A turning plant stand drives itself round a gear that stands still. That gear is your part; we need five a year.

Datum: the axis, and z = 0 at the gear's seat. It stands inside a turntable bearing of 89 mm bore, whose top face is at z 6.5 and partly turns. The seat has a key 10 x 4 x 3 mm, lying radially at radius 31, heading 45°. The pinion has 12 teeth, module 1.5, 20°, profile shift +0.3, thinned by 0.1 mm. It runs at 51 mm centres, which may close by up to 0.7 mm, with its teeth from z 8 to 20. The ratio is 4.67:1.

A slip ring hangs in the middle: body 22 mm, flange 44.5 mm with its underside at z 15, three M4 screws on a 35 mm circle at 105°, 225° and 345°. A 5 x 5 mm magnet sits at radius 28, heading 225°, facing up at z 19. The greatest torque is 0.82 N m.

A ratio of 4.67 on 12 teeth asks for 56 teeth. A profile shift of -0.3 matches the pinion's and keeps the centres at 51 mm.

The foot is 88.7 mm across and 7 mm high. It pilots directly in the bearing's bore, so gear and turning parts share one centre. The teeth start at z 7, 0.5 mm above the bearing, and are 12 mm high, which gives 11 mm of overlap with the pinion. They are thinned by 0.45 mm. With the pinion's 0.1 mm this lets the centres close by 0.55 / (2 tan 20°), about 0.75 mm, before the teeth bind. Their upper ends are chamfered so that the pinion finds its way in from above.

The tooth load is only 0.82 / 0.042 = 19.5 N, so printed PETG is enough. It prints on its foot in fine layers. The keyway takes the torque, and the slip ring's three screws also hold the gear down.

CAD program (FreeCAD, mm):

```python
"""Fixed gear. Fixed gear, centred by its foot in the bearing's own bore; the slip ring's flange lies in its top, beside the home magnet."""

from math import acos, cos, degrees, pi, radians, sin, tan

import FreeCAD as App
import Part
from FreeCAD import Vector

LEAD_IN, SLIP = 0.6, 0.4  # chamfer of the foot and of the slip ring's bore; play of the slip ring on the diameter, and of the key across its width
PUSH, WIDE_SLIP = 0.3, 0.8  # play of the foot and the magnet on the diameter, and room at each end of the key
KEY_W, KEY_L, KEY_H, KEY_R, KEY_ANGLE = 4, 10, 3, 31, 45
CLEAR_M4 = 4.5
TABLE_BORE = 89
MODULE = 1.5
GEAR_TEETH = 56
SHIFT = 0.3
DEDENDUM = 1.5
FACE = 12
GEAR_THINNING = 0.45
TOOTH_LEAD = 1.5
GEAR_FOOT = 7
GEAR_H = GEAR_FOOT + FACE
MOTOR_ANGLE = 315
RING_D = 22
RING_FLANGE = 44.5
RING_PCD = 35
RING_SEAT = 15
HOME_ANGLE = 225
HOME_R = 28
MAGNET = 5


def polar(r, angle, z=0):
    return Vector(r * cos(radians(angle)), r * sin(radians(angle)), z)


def circles(part, z, d):
    """The circular edges of diameter d that lie at height z."""
    return [e for e in part.Edges
            if isinstance(e.Curve, Part.Circle)
            and abs(e.Curve.Center.z - z) < 1e-3
            and abs(e.Curve.Radius - d / 2) < 1e-3]


def spur(teeth, shift, thinning, first):
    """Outline of a 20 degree involute spur gear whose first tooth points at that angle."""
    pitch, pressure = MODULE * teeth / 2, radians(20)
    base, tip, root = pitch * cos(pressure), pitch + MODULE * (1 + shift), pitch - MODULE * (DEDENDUM - shift)
    thick = MODULE * (pi / 2 + 2 * shift * tan(pressure)) - thinning
    start = max(base, root)

    def half(r):
        a = acos(min(base / r, 1))
        return degrees(thick / (2 * pitch) + tan(pressure) - pressure - tan(a) + a)

    def flank(angle, side):
        curve = Part.BSplineCurve()
        curve.interpolate([polar(r, angle + side * half(r)) for r in radii])
        return curve.toShape()

    radii = [start + (tip - start) * k / 4 for k in range(5)]
    step = 360 / teeth
    edges = []
    for k in range(teeth):
        angle = first + k * step
        low, high = angle - half(start), angle + half(start)
        edges += [
            Part.LineSegment(polar(root, low), polar(start, low)).toShape(),
            flank(angle, -1),
            Part.Arc(polar(tip, angle - half(tip)), polar(tip, angle), polar(tip, angle + half(tip))).toShape(),
            flank(angle, 1),
            Part.LineSegment(polar(start, high), polar(root, high)).toShape(),
            Part.Arc(polar(root, high), polar(root, angle + step / 2), polar(root, low + step)).toShape(),
        ]
    return Part.Face(Part.Wire(edges))


def tooth_lead(teeth, shift, z, way):
    """The ring that chamfers the teeth's ends at height z; way: toward the teeth."""
    tip = MODULE * (teeth / 2 + 1 + shift)
    points = [Vector(tip - TOOTH_LEAD, 0, z), Vector(tip + 1, 0, z), Vector(tip + 1, 0, z + way * (TOOTH_LEAD + 1))]
    section = Part.Face(Part.makePolygon(points + points[:1]))
    return section.revolve(Vector(0, 0, 0), Vector(0, 0, 1), 360)


RING_SCREWS = [polar(RING_PCD / 2, KEY_ANGLE + 60 + 120 * k) for k in range(3)]

foot = Part.makeCylinder((TABLE_BORE - PUSH) / 2, GEAR_FOOT)
foot = foot.makeChamfer(LEAD_IN, circles(foot, 0, TABLE_BORE - PUSH))

outline = spur(GEAR_TEETH, -SHIFT, GEAR_THINNING, MOTOR_ANGLE)
toothed = outline.translated(Vector(0, 0, GEAR_FOOT)).extrude(Vector(0, 0, FACE))
toothed = toothed.cut(tooth_lead(GEAR_TEETH, -SHIFT, GEAR_H, -1))
gear = foot.fuse(toothed).removeSplitter()

key_l, key_w = KEY_L + 2 * WIDE_SLIP, KEY_W + SLIP
key = Part.makeBox(key_l, key_w, KEY_H + 1, Vector(KEY_R - key_l / 2, -key_w / 2, 0))
key.rotate(Vector(0, 0, 0), Vector(0, 0, 1), KEY_ANGLE)
gear = gear.cut(key)

gear = gear.cut(Part.makeCylinder((RING_D + SLIP) / 2, GEAR_H))
gear = gear.cut(Part.makeCylinder((RING_FLANGE + SLIP) / 2, FACE, Vector(0, 0, RING_SEAT)))
gear = gear.makeChamfer(LEAD_IN, circles(gear, RING_SEAT, RING_D + SLIP))

for place in RING_SCREWS:
    gear = gear.cut(Part.makeCylinder(CLEAR_M4 / 2, GEAR_H, place))
gear = gear.cut(Part.makeCylinder((MAGNET + PUSH) / 2, MAGNET, polar(HOME_R, HOME_ANGLE, GEAR_H - MAGNET)))

result = gear
Part.show(result)
```
